A lift cylinder raises the tool arm of a concrete levelling robot through a cross pin that must also slide 20 mm along the arm, so that the tools can ride up over a high spot. The cylinder's eye is 29.2 mm wide with a 12.04 mm bore; it sits between two 5 mm steel lugs, 30 mm apart inside, each with a slot 12.2 mm wide and 32 mm long. The pull peaks at 4 kN, slurry splashes the joint, the pin must come out for service, and one is needed per robot, 200 a year.

This pin has to turn in the eye and slide in both slots, so nothing may lock it to the lugs. Its shank is plain from head to groove, 11.96 mm in diameter, which leaves 0.24 mm in the slots.

At 4 kN, spread over the eye and carried on lug centres 35 mm apart, bending is about 20 N m, or 121 MPa. 303 stainless bears that and does not rust fast in the slots. It is turned from bar in one piece.

A head 16 mm across and 3 mm thick spans the 12.2 mm slot on one side. On the other an E-clip sits in a 9 mm groove, 40.8 mm from the head. That is 0.8 mm more than the 40 mm over the lugs, so head and clip never pinch them while the pin slides. The nose is chamfered by 1 mm for assembly.

CAD program (build123d, mm):

```python
"""Float pin."""

import functools
import math
from build123d import *

PLAY, RUN = 0.4, 0.04  # end play in welded and coated forks; what a pin is under its nominal size
PIVOT_D = 16
KNUCKLE_GAP = 104
KNUCKLE_T = 6
LINK_PIN_D = 12
FORK_GAP, FORK_T = 30, 5
FORK_W = FORK_GAP + 2 * FORK_T
SWING_PIN_D = 10
E_CLIPS = {16: (12, 23, 1.3), 12: (9, 18.5, 1.1), 10: (8, 16, 1)}  # DIN 6799 by pin: groove, outside, thickness
PINS = {"Kingpin": (PIVOT_D, KNUCKLE_GAP + 2 * KNUCKLE_T), "Link pin": (LINK_PIN_D, FORK_W), "Float pin": (LINK_PIN_D, FORK_W),
        "Swing pin": (SWING_PIN_D, FORK_W)}
PIN_HEAD_T, PIN_NOSE, CHAMFER = 3, 3, 0.5
KNURL_L, KNURL_OVER, KNURLED = 4.5, 0.06, ("Kingpin", "Link pin", "Swing pin")  # a knurled neck locks the pin in its fork, so that only the bush wears
piece = functools.cache


def level(z=0):
    """Seen from above: x, y; faces up."""
    return Plane.XY.offset(z)


def side(y=0):
    """Seen from the right: x, z; faces -y."""
    return Plane.XZ.offset(-y)


def blend(before, corner, after, radius):
    """Start, middle and end of the arc that rounds a corner."""
    a, b = (before - corner).normalized(), (after - corner).normalized()
    half = math.radians(a.get_angle(b)) / 2
    run = radius / math.tan(half)
    return corner + a * run, corner + (a + b).normalized() * (radius / math.sin(half) - radius), corner + b * run


def outline(plane, corners):
    """A closed outline through corners (u, v) or (u, v, radius)."""
    points = [Vector(c[0], c[1]) for c in corners]
    turns = [blend(points[k - 1], p, points[(k + 1) % len(points)], c[2]) if c[2:] and c[2] else (p,) for k, (p, c) in enumerate(zip(points, corners))]
    with BuildSketch(plane) as sketch:
        with BuildLine():
            for last, turn in zip(turns[-1:] + turns, turns):
                if (turn[0] - last[-1]).length > 1e-6:
                    Line(last[-1], turn[0])
                if len(turn) == 3:
                    ThreePointArc(*turn)
        make_face()
    return sketch.sketch


def ring(plane, outer, inner):
    with BuildSketch(plane) as sketch:
        Circle(outer / 2)
        Circle(inner / 2, mode=Mode.SUBTRACT)
    return sketch.sketch


def cut(sketch, depth, both=False):
    extrude(sketch, depth, both=both, mode=Mode.SUBTRACT)


def spin(profile, mode=Mode.ADD):
    """Revolves corners (radius, z) about z."""
    revolve(outline(side(), profile), Axis.Z, mode=mode)


def pin_profile(name):
    """From the nose to the head, which bears on z = 0."""
    d, grip = PINS[name]
    r, nose = (d - RUN) / 2, -grip - E_CLIPS[d][2] - 2 * PLAY - PIN_NOSE
    neck = [(r, -KNURL_L - CHAMFER), ((d + KNURL_OVER) / 2, -KNURL_L), ((d + KNURL_OVER) / 2, 0)] if name in KNURLED else [(r, 0)]
    return [(r - 1, nose), (r, nose + 1), *neck, (d / 2 + 2, 0), (d / 2 + 2, PIN_HEAD_T - CHAMFER), (d / 2 + 2 - CHAMFER, PIN_HEAD_T)]


def pin_groove(name):
    """Diameter, width and upper flank of the clip's groove."""
    d, grip = PINS[name]
    return E_CLIPS[d][0], E_CLIPS[d][2] + 0.05, -grip - 2 * PLAY


def clevis_pin(name):
    profile, (groove, width, at) = pin_profile(name), pin_groove(name)
    with BuildPart() as part:
        spin([(0, profile[0][1]), *profile, (0, PIN_HEAD_T)])
        cut(ring(level(at), 2 * groove, groove), -width)
    return part.part


@piece
def make_float_pin():
    return clevis_pin("Float pin")


result = make_float_pin()
```
